About 0.2 W must pass from the copper of a transceiver's circuit board to a metal pedestal of its housing, across a gap of 1.15 mm that varies with casting and board thickness. On the board, a lens block ends 3.9 mm from the centreline and the board's edge lies at 6.9 mm; the pedestal is 9.8 mm long. Each module has one such place on either side of the lens, so 200,000 pieces are needed a year, for a case of 0 to 70 °C.

The gap varies, so the bridge has to be soft. Ceramic-filled silicone sheet, 1.5 thick, is squeezed to 1.15, or by 23%, and keeps touching both faces when the gap opens a little.

The strip is 9 x 2.5. That fits the 3.0 between lens and board edge with some room to spread as it is pressed. At 5 W/mK its resistance is 1.15 / (5 x 22.5) x 1000 = 10 K/W, so 0.2 W costs about 2 K.

It is a plain rectangle with 0.5 corner radii, die cut from the sheet.

CAD program (CadQuery, mm):

```python
"""Thermal strip."""

import cadquery as cq

SOFT_R = 0.5
PAD_T = 1.5
STRIP = (9, 2.5)

result = (
    cq.Workplane("XY")
    .rect(*STRIP)
    .extrude(PAD_T)
    .edges("|Z")
    .fillet(SOFT_R)
)
```
